Sixty-six of these layers, with one end layer, form the 33.5 mm stator stack of a two-phase stepper motor; that makes 6.6 million a year. Around the axis turns a 33.84 mm rotor with 50 teeth, 7.2° apart, at a gap of 0.08 mm, and the motor must step 1.8° with little detent when unpowered. Each phase has four coils of 64 turns of 0.4 mm wire, laid by a needle that needs a 1.8 mm lane, over 0.9 mm insulation. The outline fits a 56.4 mm square whose corners stay free for M4 screws on a 47.14 mm square. Four M3 screws pass at (±24.3, ±14.9). The layers must hold together before these are fitted, and the flux reverses with every few steps.

Reversing flux calls for thin, insulated layers: electrical steel M400-50A, 0.5 mm, from a progressive die. The bore is honed to 34 mm.

Eight poles at 45° stand 6.25 rotor pitches apart, which gives the quarter-pitch step. Each has six teeth at 6.9° instead of 7.2°. The 0.3° differences add up to 1.8°, one detent period, so the ripples largely cancel. Round gullets 1.3 mm wide leave teeth of 0.75 mm between them, one and a half sheet thicknesses, which the punch can still cut cleanly. The slot mouths leave each pole's two end teeth 1.03 mm wide, their outer edges almost 1° off the 6.9° pattern, so part of the ripple stays; one more gullet at each end of the pole would trim them to 0.75 mm.

Poles are 6 mm wide, and the slots run from 19 mm from the axis to flats at 24.8 mm, which meet at 26.8 mm in mid-slot, with 1.8 mm mouths for the needle. The free corners cost iron: behind the diagonal poles the yoke is only about 2.4 mm wide.

Four half-sheared pegs, 1.5 mm across and 0.3 high, press 0.02 mm tight into the next sheet's pits. The 3.4 mm screw holes only give passage. Each side has a shallow seam.

The model, in FreeCAD:

```python
"""Stator sheet."""

from math import cos, radians, sin

import FreeCAD as App
import Part
from FreeCAD import Vector

FRAME, ARM_W, CORNER_R = 56.4, 37.6, 1.4
SHEET_T = 0.5
TIE_X, TIE_Y, TIE_HOLE = 24.3, 14.9, 3.4  # four tie screws
SEAM_R, SEAM_DEPTH, SEAM_BLEND, DIE_ROLL = 1.2, 0.6, 0.5, 0.12
POLES, POLE_TEETH, POLE_W = 8, 6, 6
BORE_D, SHOE_R, YOKE_R, MOUTH_W, SLOT_R = 34, 19, 24.8, 1.8, 0.3
GULLET_D, TOOTH_DEPTH = 1.3, 0.7  # round gaps between the teeth
STATOR_PITCH = 6.9  # degrees; closer than the rotor's teeth, so that the detent torques of a pole's six teeth cancel
PEG_D = 1.5
PEG_H = 0.3
PEG_GRIP = 0.02
TIES = [(sx * TIE_X, sy * TIE_Y) for sx in (-1, 1) for sy in (-1, 1)]
STATOR_PEGS = [(y, x) for x, y in TIES]
POLE_ANGLES = [i * 360 / POLES for i in range(POLES)]
SLOT_ANGLE = 180 / POLES


def polar(r, angle):
    return Vector(r * cos(radians(angle)), r * sin(radians(angle)), 0)


STATOR_GULLETS = [pole + (i - POLE_TEETH / 2) * STATOR_PITCH
                  for pole in POLE_ANGLES for i in range(1, POLE_TEETH)]


def polar_array(shape, angles):
    """Copies of a shape, turned about the Z axis."""
    return Part.makeCompound([shape.rotated(Vector(0, 0, 0), Vector(0, 0, 1), a) for a in angles])


def cylinders(points, d, h, z=0):
    """Upright cylinders at the given points."""
    return Part.makeCompound([Part.makeCylinder(d / 2, h, Vector(x, y, z)) for x, y in points])


def upright_edges(shape):
    return [e for e in shape.Edges if e.BoundBox.ZLength > SHEET_T / 2]


def frame_plate():
    """A square with its corners notched for the mounting screws."""
    plate = Part.makeBox(FRAME, ARM_W, SHEET_T, Vector(-FRAME / 2, -ARM_W / 2, 0))
    plate = plate.fuse(Part.makeBox(ARM_W, FRAME, SHEET_T, Vector(-ARM_W / 2, -FRAME / 2, 0)))
    plate = plate.removeSplitter()
    return plate.makeFillet(CORNER_R, upright_edges(plate))


def stator_plate():
    """The frame's plate with a shallow seam in the middle of each side."""
    seam = Part.makeCylinder(SEAM_R, SHEET_T, Vector(FRAME / 2 + SEAM_R - SEAM_DEPTH, 0, 0))
    plate = frame_plate().cut(polar_array(seam, (0, 90, 180, 270)))
    seam_edges = [e for e in upright_edges(plate)
                  if min(abs(e.CenterOfMass.x), abs(e.CenterOfMass.y)) < 2 * SEAM_R]
    return plate.makeFillet(SEAM_BLEND, seam_edges)


def winding_slots():
    """The eight slots between yoke, poles and pole shoes."""
    yoke_corners = [polar(YOKE_R / cos(radians(SLOT_ANGLE)), pole + SLOT_ANGLE) for pole in POLE_ANGLES]
    yoke = Part.Face(Part.makePolygon(yoke_corners + yoke_corners[:1]))
    pole = Part.makeBox(FRAME / 4, POLE_W, SHEET_T, Vector(FRAME / 4, -POLE_W / 2, 0))
    slots = yoke.extrude(Vector(0, 0, SHEET_T))
    slots = slots.cut(Part.makeCylinder(SHOE_R, SHEET_T))
    slots = slots.cut(polar_array(pole, POLE_ANGLES))
    return slots.makeFillet(SLOT_R, upright_edges(slots))


def slot_mouths():
    """The openings between the shoes, which the winding needle passes."""
    mouth = Part.makeBox(POLE_W, MOUTH_W, SHEET_T, Vector(SHOE_R - POLE_W / 2, -MOUTH_W / 2, 0))
    return polar_array(mouth, [pole + SLOT_ANGLE for pole in POLE_ANGLES])


def stator_blank():
    blank = stator_plate()
    bottom_edges = [e for e in blank.Edges if e.BoundBox.ZMax < SHEET_T / 2]
    blank = blank.makeChamfer(DIE_ROLL, bottom_edges)
    # starting on the -X side puts each cylinder's seam line inside the bore
    gullet = Part.makeCylinder(GULLET_D / 2, SHEET_T,
                               Vector(-(BORE_D / 2 + TOOTH_DEPTH - GULLET_D / 2), 0, 0))
    blank = blank.cut(winding_slots())
    blank = blank.cut(slot_mouths())
    blank = blank.cut(Part.makeCylinder(BORE_D / 2, SHEET_T))
    blank = blank.cut(polar_array(gullet, STATOR_GULLETS))
    return blank.cut(cylinders(TIES, TIE_HOLE, SHEET_T))


peg_holes = cylinders(STATOR_PEGS, PEG_D, PEG_H, SHEET_T - PEG_H)
pegs = cylinders(STATOR_PEGS, PEG_D + PEG_GRIP, PEG_H, -PEG_H)

result = stator_blank().cut(peg_holes).fuse(pegs).removeSplitter()
Part.show(result)
```
